Two guard hoops protect the camera of a racing quadcopter. This part holds their front ends at the nose. The datum is midway between two M3 screws on the base plate's top face.

- Those screws stand at ±8.7 mm sideways and end 4.9 mm above the plate. They are tightened to 0.4 N m and must stay tight.
- The plate ends 3.8 mm ahead of the datum.
- The hoops' inner faces are 15 mm apart. An M3 screw enters through each, on one cross axis 7.7 mm ahead and 4 mm up, and needs about 6 mm of thread. Behind that axis each hoop ends in a half round of 3.6 mm radius.
- The camera turns about an axis 4.3 mm behind and 18 mm up, and its case sweeps a radius of 12.8 mm. Its lens reaches 18 mm ahead of that axis and comes down to 11.2 mm above the plate.
- The camera's bracket stands on the plate, from 4.4 mm behind the datum.
- A crash can put 100 N down on the cross axis.
- Outdoors, up to 60 °C in a parked car.
- 100 a year, without tooling.

The cross axis lies ahead of the plate's edge, so the part is a block between the hoops on a foot that reaches back to two lugs. Printed in PETG on its foot, it needs no mould and stands 60 °C.

The block is 15 mm wide. Its 4.4 mm bore takes a knurled 4.5 mm threaded spacer, pressed in flush, so the hoop screws pull against metal.

At 0.4 N m an M3 screw clamps with about 670 N, which would make the plastic creep. Each lug therefore has a 4.2 mm hole for a steel sleeve 2.5 mm long. A 2.4 mm nut on top then ends flush with its screw. The lugs are 3 mm thick, which leaves a hexagon seat 0.5 mm deep round each nut.

The axis overhangs the plate by 3.9 mm: 390 N mm on a foot 15 x 3 mm is 17 MPa. The block's rounded top passes the camera's sweep by about 1 mm, and stays 3.6 mm under the lens.

The foot's inside corners have rounds of only 0.4 mm. At 1.1 mm, the two where the foot's sides meet the fronts of the lugs would stand up to 0.2 mm into the hoops' ends, and the hoops wouldn't lie flat on the block. At 0.4 mm they start 0.1 mm behind the hoops.

CAD program (CadQuery, mm):

```python
"""Nose bracket. The brief's datum is at x = -34, y = 0, z = 0; ahead is -x."""

import math

import cadquery as cq

NUT_AF = 5.5
SLEEVE_D, SLEEVE_L = 4, 2.5  # a steel sleeve in each lug takes the clamp load
INSIDE_R = 0.4  # rounds the inside corners of the foot's outline, and stays clear of the hoops' ends
BASE_T = 4
BASE_Z = 1.6  # height of the base plate's underside above the ground
DECK_Z = BASE_Z + BASE_T
BODY_HALF = 12.5
NOSE_BOLT_X, NOSE_R = -34, 3.8
NOSE_BOLT_Y = BODY_HALF - NOSE_R
NOSE_BOLTS = ((NOSE_BOLT_X, -NOSE_BOLT_Y), (NOSE_BOLT_X, NOSE_BOLT_Y))
HOOP_GAP = 15
NOSE_PIN = (-41.7, DECK_Z + 4)
BLOCK_HALF, BLOCK_EDGE_R, BLOCK_ROOT_R = 3.6, 1.5, 2
NOSE_LUG_T, NUT_TRAP_AF = 3, NUT_AF + 0.2  # each nut lies in a shallow hexagon seat, on its sleeve
LUG_HOLE = SLEEVE_D + 0.2
NOSE_FOOT_X = -31
SPACER_BORE = 4.4
LEAD_IN = 0.4


def nose_foot():
    """A bar under the block, blended into two lugs."""
    toe_x = NOSE_PIN[0] - BLOCK_HALF
    bar = (
        cq.Workplane("XY")
        .center((toe_x + NOSE_FOOT_X) / 2, 0)
        .rect(NOSE_FOOT_X - toe_x, HOOP_GAP)
        .extrude(NOSE_LUG_T)
    )
    lugs = cq.Workplane("XY").pushPoints(NOSE_BOLTS).circle(NOSE_R).extrude(NOSE_LUG_T)
    # the inside corners, where the bar meets the lugs
    return (
        bar.union(lugs)
        .edges("|Z")
        .filter(lambda e: e.Center().x > toe_x + 1 and abs(e.Center().y) < NOSE_BOLT_Y - 0.5)
        .fillet(INSIDE_R)
    )


def hoop_bracket(foot, lug_t, pin, floor_z, bolts):
    """A block between the hoops, blended into a foot with two lugs; z = 0 is the foot's sole."""
    x, height = pin[0], pin[1] - floor_z
    root = (x + BLOCK_HALF + BLOCK_ROOT_R, lug_t + BLOCK_ROOT_R)
    mid = BLOCK_ROOT_R * math.sqrt(0.5)
    block = (
        cq.Workplane("XZ")
        .moveTo(x - BLOCK_HALF, 0)
        .lineTo(root[0], 0)
        .lineTo(root[0], lug_t)
        .threePointArc((root[0] - mid, root[1] - mid), (x + BLOCK_HALF, root[1]))
        .lineTo(x + BLOCK_HALF, height + BLOCK_HALF)
        .lineTo(x - BLOCK_HALF, height + BLOCK_HALF)
        .close()
        .extrude(HOOP_GAP / 2, both=True)
        .faces(">Z")
        .edges("|Y")
        .fillet(BLOCK_EDGE_R)
    )
    holes = cq.Workplane("XY").pushPoints(bolts).circle(LUG_HOLE / 2).extrude(lug_t)
    bracket = foot.union(block).cut(holes)
    for plane, side in (("ZX", 1), ("XZ", -1)):
        end = cq.Workplane(plane, origin=(x, side * HOOP_GAP / 2, height))
        bracket = bracket.copyWorkplane(end).cskHole(SPACER_BORE, SPACER_BORE + 2 * LEAD_IN, 90)
    return bracket


body = hoop_bracket(nose_foot(), NOSE_LUG_T, NOSE_PIN, DECK_Z, NOSE_BOLTS)
nut_seats = (
    cq.Workplane("XY")
    .workplane(offset=SLEEVE_L)
    .pushPoints(NOSE_BOLTS)
    .polygon(6, NUT_TRAP_AF / math.cos(math.pi / 6))
    .extrude(NOSE_LUG_T - SLEEVE_L)
)

result = body.cut(nut_seats)
```
